This piece carries a chain sprocket on the end of a robot's axle and passes up to 24 N m between them, in both directions, outdoors; twelve a year are wanted. From the axle's 20 mm shoulder, the 15 mm shaft runs out 20 mm, with a 5 × 5 × 16 key centred 10 mm out and standing 2 mm above the shaft. The sprocket's inner face lies 16 mm out; it is 8 thick, has a 28 mm bore and is held by four countersunk M5 × 16 screws on a 42 mm circle. A cap with a boss 14.8 across and 3 long, drawn in by a screw in the shaft's end, must press this piece against the shoulder, and a fixed housing ends 2 mm behind the shoulder.

The key decides the material. It carries 24 / 0.0075 = 3,200 N on about 11 × 2 mm of its flank, or 145 MPa, reversing. That is under a third of the yield of 7075-T6; common 6061 would be past half of its own.

The sprocket has to run true, so I turn the bore, the 28 mm pilot and the flange face in one chucking. The keyway is then broached right through. It reaches 9.8 mm from the axis, 0.3 above the key, and leaves 3.9 mm of wall under the pilot at its corners.

The flange is 56 mm across and 8 thick, so the M5 × 16 screws fill its threads and end flush. The hub is 24 mm long, level with the sprocket's outer face. The shaft ends 4 mm short of that, so the cap's 3 mm boss enters the bore with 1 mm to spare, and the cap's 80 mm plate clamps the hub, not the shaft. Black anodising protects it outdoors.

The model, in build123d:

```python
"""Hub."""

import math
from build123d import *

PILOT_PLAY = 0.04
LEAD_IN = 0.5
SPROCKET_T = 8
TRACK_X = 313
AXLE_D = 15
HUB_X, HUB_D, HUB_FLANGE_D, HUB_FLANGE_T, HUB_PCD = 293, 28, 56, 8, 42
SPROCKET_X = TRACK_X - SPROCKET_T / 2
HUB_END = SPROCKET_X + SPROCKET_T
HUB_KEY = 5
HUB_KEYWAY = 9.8
UP = (Align.CENTER, Align.CENTER, Align.MIN)
PZ = (0, 0, 1)


def at(point, z_dir=PZ, x_dir=None):
    return Location(Plane(point, x_dir=x_dir, z_dir=z_dir))


def ring_of(pcd, count=4, start=45):
    turns = [math.radians(start + 360 * i / count) for i in range(count)]
    return [(pcd / 2 * math.cos(a), pcd / 2 * math.sin(a)) for a in turns]


def lifted(points, z):
    return [(x, y, z) for x, y in points]


def holes(points, along, d, depth):
    with Locations(*[at(p, along) for p in points]):
        Cylinder(d / 2, depth, align=UP, mode=Mode.SUBTRACT)


def turned(profile):
    """A half section, as (diameter, z), ready to revolve about Z."""
    with BuildSketch(Plane.XZ) as half:
        with BuildLine():
            Polyline([(d / 2, z) for d, z in profile], close=True)
        make_face()
    return half.sketch


HUB_L, HUB_FACE = HUB_END - HUB_X, SPROCKET_X - HUB_X


def keyway(width, radius, length):
    Box(radius, width, length, align=(Align.MIN, Align.CENTER, Align.MIN), mode=Mode.SUBTRACT)


c, pilot, back = LEAD_IN, HUB_D - PILOT_PLAY, HUB_FACE - HUB_FLANGE_T
with BuildPart() as hub:
    revolve(turned([
        (AXLE_D + 2 * c, 0), (HUB_D, 0), (HUB_D, back), (HUB_FLANGE_D, back), (HUB_FLANGE_D, HUB_FACE),
        (pilot, HUB_FACE), (pilot, HUB_L - c), (pilot - 2 * c, HUB_L), (AXLE_D, HUB_L), (AXLE_D, c)]), Axis.Z)
    keyway(HUB_KEY, HUB_KEYWAY, HUB_L)
    holes(lifted(ring_of(HUB_PCD), back), PZ, 5, HUB_FLANGE_T)

result = hub.part
```
